A ring turning on a socket's hinged lid locks it watertight. This part is the ring's front; a PA6 band with two lugs joins it permanently behind.

Heights (h) run forward from the socket's sealing lip, radii (r) from the lid's axis, in mm.

- Lid: hub r 24; bearing track r 30.25 to 31.75 at h 6.3. Beside this part, the rest of the lid reaches r 39.1 and h 6.3.
- Cap: retains the ring from h 10.7, out to r 27.
- Band: r 42.3, top at h -3. Its tongue, r 39.6 to 40.6 once welded, rises 2.5 and has two opposite slots 4.2 wide. It is moulded to r 40.74, to leave 0.14 for the weld.
- Lid's spring finger: nose of 1.8 radius centred at r 37.3, h 1.8 to 4.3, 8° anticlockwise of a slot when unlocked. It must resist locking by accident, bending 0.7 at most. Seen from the front, the ring locks clockwise.
- Gloved hand: 3 N m. Gasket push: about 80 N.
- Stay within r 50 and h 18.
- -25 to +50 °C; 50,000 yearly.

A gloved hand must put up to 3 N m into this ring, and the ring must press the lid down evenly. It is injection moulded in PA6, which is tough and welds to the PA6 band.

- **Grip:** two wings reach 45 mm radius, so 3 N m takes 3 / 0.09 = 33 N at each. Six ribs stand 1.8 mm proud between them.
- **Bearing:** a 2 mm wide collar under the crown runs on the lid's track and holds the crown clear of the rest of the lid. The 48.2 mm bore turns on the hub, with 0.25 mm of play under the cap.
- **Joint:** a 3 mm deep rebate takes the band's 2.5 mm tongue for ultrasonic welding. The last 0.5 mm traps flash. A rebate that only matched the welded tongue's 40.6 mm radius would leave only the moulded tongue's extra 0.14 mm to melt, half of what the joint needs. So `weld_stock` takes another 0.14 mm off the rebate, for 40.46 mm radius; with the tongue moulded to 40.74 mm, 0.28 mm of interference melts. Two 4 mm keys enter the tongue's slots; they line the wings up with the lugs and back up the weld in torque.
- **Detent:** a half-round pip reaches in to 38.5 mm radius beside the finger's nose. The nose reaches 39.1 mm, so it must bend about 0.6 mm before the ring can lock.

The part in build123d (millimetres):

```python
"""Locking ring."""

from math import radians, tan
from build123d import *

DRAFT = 0.6
WALL = 2.5
RIB_T = 2
PLAY = 0.25
GASKET_T = 3
SQUEEZE = 1.2
LID_T = 4.5
HUB_R = 24
DETENT_ARC = 26
PIP_R = 1.8
PIP_PITCH_R = 40.25
PIP_ANGLE = 3.2
CAP_D = 54
CAP_Z = 10.7
RING_R = 41.7
BAND_R = 42.3
RING_SHOULDER = 8.8
BAND_Z = -2.5
GRIP_R, GRIP_W, WING_R, WING_W, WING_Z, WING_FOOT, WING_ANGLE = 43.5, 3.6, 45, 4, 12, -4.5, 5
RING_BORE_R = 39.5
CROWN_T = 2.8
COLLAR_R = 31
TONGUE_R = 40.6
TONGUE_H = 2.5
FLASH_TRAP = 0.5
WELD_KEY_W = 4
FLOAT = 0.1
BOTTOM = (Align.CENTER, Align.CENTER, Align.MIN)
LID_Z = GASKET_T - SQUEEZE
LID_TOP = LID_Z + LID_T
SEAM_Z = BAND_Z - 0.5


def peg(d, base, tip, mode=Mode.ADD, lean=DRAFT):
    """Adds or cuts a drafted round form, d across at height base and narrowing toward tip."""
    length = abs(tip - base)
    with Locations(Location((0, 0, base), (0 if tip > base else 180, 0, 0))):
        Cone(d / 2, d / 2 - length * tan(radians(lean)), length, align=BOTTOM, mode=mode)


weld_stock = 0.14  # moulded on both tongue and rebate: 0.28 of interference melts in the ultrasonic shear joint

crown, bore = CAP_Z - PLAY, HUB_R + FLOAT
with BuildPart() as ring:
    # Two wings
    with BuildSketch(Plane.XZ):
        Polygon((RING_R - 0.5, SEAM_Z), (BAND_R, SEAM_Z), (BAND_R + 0.1, WING_FOOT), (WING_R, WING_FOOT), (WING_R, SEAM_Z), (WING_R - 0.3, WING_Z),
                (CAP_D / 2 + 1, crown - 0.2), (RING_R - 0.5, RING_SHOULDER - 1), align=None)
        fillet(vertices().sort_by(Axis.Y)[-1], 2)
        mirror(about=Plane.YZ)
    extrude(amount=WING_W, both=True)
    with BuildSketch(Plane.XY.offset(WING_FOOT)):
        Rectangle(3 * WING_R, WING_W)
    extrude(amount=2 * WING_Z, taper=DRAFT, mode=Mode.INTERSECT)
    fillet([edge for edge in edges().filter_by(Plane.YZ, reverse=True) if abs(edge.center().Y) > 1 and (edge.center().Z > crown or abs(edge.center().X) > WING_R - 1)], 0.8)
    # Six grip ribs
    with BuildPart(mode=Mode.PRIVATE) as grip:
        with BuildSketch(Plane.XY.offset(SEAM_Z)):
            with Locations((GRIP_R, 0)):
                Rectangle(WALL + 0.3, GRIP_W, align=(Align.MAX, Align.CENTER))
        extrude(amount=RING_SHOULDER - SEAM_Z - 0.1, taper=DRAFT)
        fillet(edges().group_by(Axis.Z)[-1].sort_by(Axis.X)[-1], 1.5)
    with PolarLocations(0, 2), PolarLocations(0, 3, 45, 135):
        add(grip.part)
    # Crown and skirt; inside, a collar that presses on the lid over the lip
    with BuildSketch(Plane.XZ):
        inner = (RING_BORE_R - 0.2, RING_SHOULDER - CROWN_T + 0.5)
        Polygon((bore, crown), (bore + 0.1, crown - CROWN_T), inner, (RING_BORE_R, SEAM_Z),
                (BAND_R, SEAM_Z), (RING_R + 0.1, BAND_Z), (RING_R - 0.1, RING_SHOULDER), (CAP_D / 2, crown), align=None)
        fillet([vertices().sort_by_distance(corner)[0] for corner in ((RING_R, RING_SHOULDER), inner)], 1)
        with Locations((COLLAR_R, LID_TOP)):
            Rectangle(RIB_T, CROWN_T, align=(Align.CENTER, Align.MIN))
    revolve(axis=Axis.Z)
    # Pip for the lid's spring finger
    with BuildPart(mode=Mode.PRIVATE) as pip:
        peg(2 * PIP_R, LID_TOP + 1, LID_Z, lean=1)
        split(bisect_by=Plane.YZ, keep=Keep.BOTTOM)
    with PolarLocations(PIP_PITCH_R, 1, DETENT_ARC / 2 + PIP_ANGLE - WING_ANGLE):
        add(pip.part)
    # Rebate for the band's tongue, with a key under each wing
    with BuildSketch(Plane.XY.offset(SEAM_Z)):
        Circle(TONGUE_R - weld_stock)
        Rectangle(2 * WING_R, WELD_KEY_W, mode=Mode.SUBTRACT)
    extrude(amount=TONGUE_H + FLASH_TRAP, mode=Mode.SUBTRACT)

result = ring.part
```
